A ring of loose pins acts as the fixed teeth of a robot reducer. Two steel discs roll over them and push them into their grooves.

- Groove: 9.000 mm diameter, 24 mm long, in iron, closed at both ends by hardened bearing rings.
- The pin must turn freely in its groove, in grease, and slide in endways.
- Each disc bears on the pin with a rim 11.8 mm thick. The largest push is at least 0.7 kN at rated torque and 3.6 kN in a shock.
- The gap between disc and pin is only 0.004 mm, so the pins of one reducer must match each other closely.
- One reducer takes 40, which makes 80,000 a year.

The pin works like a bearing roller, so it is made like one: headed from 100Cr6 wire, hardened through and ground all over. At 80,000 a year, heading wastes far less steel than turning.

The diameter is 8.995 mm. The 0.005 mm of play lets the pin turn in its groove while the groove still backs it closely. A gap of 0.004 mm to the disc leaves little for scatter, so the finished pins are sorted in steps of 0.002 mm and each reducer gets one grade.

The length is 23.8 mm, which leaves 0.2 mm between the end rings so that the pin can't jam. One pin serves both discs. Chamfers of 0.5 mm lead it into the groove and keep sharp edges off the bearing rings. They leave each disc about 11.3 mm of the pin's length to press on.

The part in CadQuery (millimetres):

```python
"""Ring pin."""

import cadquery as cq

EDGE = 0.5
MAIN_BEARING = (175, 205, 16)  # separable; a size that the bearing maker supplies to order
ROLLER_CAGE = (30, 40, 12)  # likewise to order, in graded sets
GROOVE_D = 9
PIN_PLAY = 0.005
PIN_END_PLAY = 0.2
DISC_PITCH = ROLLER_CAGE[2]
FRONT_BEARING_Z = 15
RING_FRONT = FRONT_BEARING_Z + MAIN_BEARING[2]
RING_MIDDLE = RING_FRONT + DISC_PITCH
RING_BACK = RING_MIDDLE + DISC_PITCH
PIN_D, PIN_L = GROOVE_D - PIN_PLAY, RING_BACK - RING_FRONT - PIN_END_PLAY

result = (
    cq.Workplane("XY")
    .circle(PIN_D / 2)
    .extrude(PIN_L / 2, both=True)
    .edges("%CIRCLE and (>Z or <Z)")
    .chamfer(EDGE)
)
```
